Each belt wheel of a small rover turns on two thin ball bearings on a fixed hollow neck. Something must hold the bearings' inner rings against the neck's shoulder, and come off again for service.

Measure from the outer face of the outer bearing.

- The neck is 30 mm in diameter, threaded M30 x 0.5, and ends 2.1 mm beyond that face.
- On some axles a nose 29 mm in diameter continues past the neck, and the part has to pass over it.
- The inner ring is 32.2 mm across. The outer ring, which turns with the wheel, starts at 35.0 mm. Between the two, cage and shields lie 0.6 mm behind the face.
- The wheel's bore around the part is 37 mm, and the next fixed piece stands 2.8 mm beyond the face.
- It is tightened from the open end, where there is no room for a spanner at the side.
- The seat must be square to the thread, so as not to tilt the thin rings.

Eight a year.

The room is a ring barely 3 mm deep, so this is a plain ring nut, 2.5 mm thick, with an M30 x 0.5 thread. The neck offers 2.1 mm of it, about four turns of that fine pitch, and 0.3 mm stays free to the next piece.

The outside diameter follows from the bearing. At 34 mm the nut covers the whole face of the inner ring and stays 0.5 mm a side inside the turning outer ring, and 0.6 mm off the shields. The thread's core passes over the 29 mm nose.

A hexagon would have no spanner room inside the wheel. Two notches in the end face, 2.2 mm wide and 0.8 deep, take a pin or face spanner from the open end, and 1.7 mm of metal remains under them.

The nut is turned from 7075, with seat and thread cut in one chucking. This makes them square to each other, so the nut presses evenly on the thin rings. The notches are milled afterwards. When the nut is fitted, low-strength thread locker keeps it from working loose, and still lets the spanner undo it.

The model, in build123d:

```python
"""Neck nut, drawn in its place on the axle: the bearing's outer face lies at z = -12.5, and outward is -z."""

from build123d import *

WHEEL_BEARING = (30, 37, 4)
SEAT_END = -12.5
NUT_D = 34
NECK_D = WHEEL_BEARING[0]
NOSE_D = 29
NUT_T = 2.5
NOTCH = (2.2, 0.8)


def turn(profile, mode=Mode.ADD):
    """Revolves a profile of (radius, z) about z."""
    with BuildSketch(Plane.XZ) as section:
        Polygon(*profile, align=None)
    revolve(section.sketch, Axis.Z, mode=mode)


def layer(sketch, start, end, mode=Mode.ADD, plane=Plane.XY):
    """Extrudes a sketch between two levels of a plane."""
    extrude(plane.offset(start) * sketch, end - start, dir=plane.z_dir, mode=mode)


def patch(x0, x1, y0, y1, radius=0):
    with BuildSketch() as sketch:
        with Locations(((x0 + x1) / 2, (y0 + y1) / 2)):
            Rectangle(abs(x1 - x0), abs(y1 - y0))
        if radius:
            fillet(sketch.vertices(), radius)
    return sketch.sketch


def tube(bore, outside, start, end, edge=0):
    """Profile of a ring; its edges are broken only if edge is given."""
    a, b = bore / 2, outside / 2
    if not edge:
        return [(a, start), (b, start), (b, end), (a, end)]
    return [(a + edge, start), (b - edge, start), (b, start + edge), (b, end - edge), (b - edge, end), (a + edge, end), (a, end - edge), (a, start + edge)]


def spanner_notches(z):
    layer(patch(-NOSE_D, NOSE_D, -NOTCH[0] / 2, NOTCH[0] / 2), z, z + NOTCH[1], Mode.SUBTRACT)


NUT_PROFILE = tube(NECK_D, NUT_D, SEAT_END - NUT_T, SEAT_END)

with BuildPart() as nut:
    turn(NUT_PROFILE)
    spanner_notches(SEAT_END - NUT_T)

result = nut.part
```
